This piece holds the table's reducer in a positioner's arm. Datum: the table axis, with Z = 0 at the underside of the reducer's flange. Angles run anticlockwise from above, with 0° along the arm toward the column. The piece joins a 12 mm steel plate whose top is at Z +2, between side walls 438 mm apart.

From above comes the reducer: body 336, flange 390, twenty M10 bolts on 363, the first at 45°, reaching 25 mm below the flange. From below comes a gear case, centred by the reducer's body. It bears at Z -32 on a lip that ends at diameter 350 and is 5 mm high. Four more M10 bolts on 363, at ±54° and ±126°, hold it and reach up to Z -16. One 10 mm pin at 144° on 363 places both units.

Loads are 4 kN m of tipping and 6.4 kN m of peak torque. Gears run across this joint, so both faces must be parallel. 60 a year.

Welding will distort any ring, so I leave the accurate faces until last. An S235 ring is flame-cut and roughed, welded in, stress-relieved with the whole arm, then bored to 336 mm and faced on both sides in one clamping of the arm. The faces come out parallel whatever the weld did.

The outside is 420 mm: 15 mm beyond the reducer's flange all round, and 9 mm from each side wall for welding. The gear case needs only a narrow land, 336 to 351 mm, sunk 3 mm into the back. Its 5 mm lip then holds the rest of it 2 mm clear, so the rough back never needs facing.

Threads go straight into the 32 mm between the faces. At 25 kN each, twenty bolts hold 20 x 25 x 0.15 x 0.1815 = 13.6 kN m by friction, twice the peak. Tipping adds 4 x 4,000 / (20 x 0.363) = 2.2 kN a bolt. The other four threads have 14 mm counterbores in front, for screws that hold the ring flat while it is tacked.

The model, in CadQuery:

```python
"""Table seat."""

import math
import cadquery as cq

LEAD = 1  # lead-in chamfer of bores and spigots
DOWEL_D = 10
DOWEL_PRESS = 0.03
JIG_SINK_D = 14
JIG_SINK = 6
SEAT_SINK = 3  # each gear case bears by a lip on a land that is sunk into its seat's back after welding, and stays 2 clear of the rest
LONG_BOLT_ANGLE = 54  # between two of the reducer's bolts
TABLE_SEAT_D = 420


def ring(d, count, start=0):
    """Points spaced evenly on a circle."""
    angles = [math.radians(start + 360 * k / count) for k in range(count)]
    return [(d / 2 * math.cos(a), d / 2 * math.sin(a)) for a in angles]


def spaced(d, angles):
    """Points on a circle at these angles."""
    return [ring(d, 1, angle)[0] for angle in angles]


case_d = 336
case_circle = 363
case_bolts = 20
case_m = 10
seat_t = 32  # between its two finished faces

land_d = case_circle - case_m - 2
case_spots = ring(case_circle, case_bolts, 45)
long_spots = spaced(case_circle, (LONG_BOLT_ANGLE, 180 - LONG_BOLT_ANGLE, 180 + LONG_BOLT_ANGLE, -LONG_BOLT_ANGLE))
case_dowel = ring(case_circle, 1, 135 + 180 / case_bolts)


def jig_sinks(body, spots, d, face):
    """Cuts bolt holes with the drilled counterbores of the tacking jig's screws, each with its point of 118 degrees."""
    return (
        body.copyWorkplane(cq.Workplane("XY", origin=(0, 0, face)))
        .pushPoints(spots).circle(JIG_SINK_D / 2).cutBlind(-JIG_SINK)
        .copyWorkplane(cq.Workplane("XY", origin=(0, 0, face - JIG_SINK)))
        .pushPoints(spots).cskHole(d, JIG_SINK_D, 118)
    )


def seat_holes(body):
    """The reducer is bolted to the seat's front, and the gear case to its back; one dowel clocks both.
    The pilot leaves the reducer only 0.03 each way, so the dowel's hole is reamed in the pilot's clamping, within 0.02 of its place."""
    body = (
        body.copyWorkplane(cq.Workplane("XY", origin=(0, 0, seat_t)))
        .pushPoints(case_spots).hole(case_m)
        .pushPoints(case_dowel).hole(DOWEL_D - DOWEL_PRESS)
    )
    return jig_sinks(body, long_spots, case_m, seat_t)


def seat_back(outside):
    """From its bore outward. Z = 0 is the land for the gear case, which is cut in one clamping with the pilot and the reducer's face."""
    return [(case_d / 2, 0), (land_d / 2, 0), (land_d / 2, -SEAT_SINK), (outside / 2, -SEAT_SINK)]


seat = (
    cq.Workplane("XZ")
    .polyline([
        *seat_back(TABLE_SEAT_D),
        (TABLE_SEAT_D / 2, seat_t),
        (case_d / 2 + LEAD, seat_t),
        (case_d / 2, seat_t - LEAD),
    ])
    .close()
    .revolve(360, (0, 0, 0), (0, 1, 0))
)

result = seat_holes(seat)
```
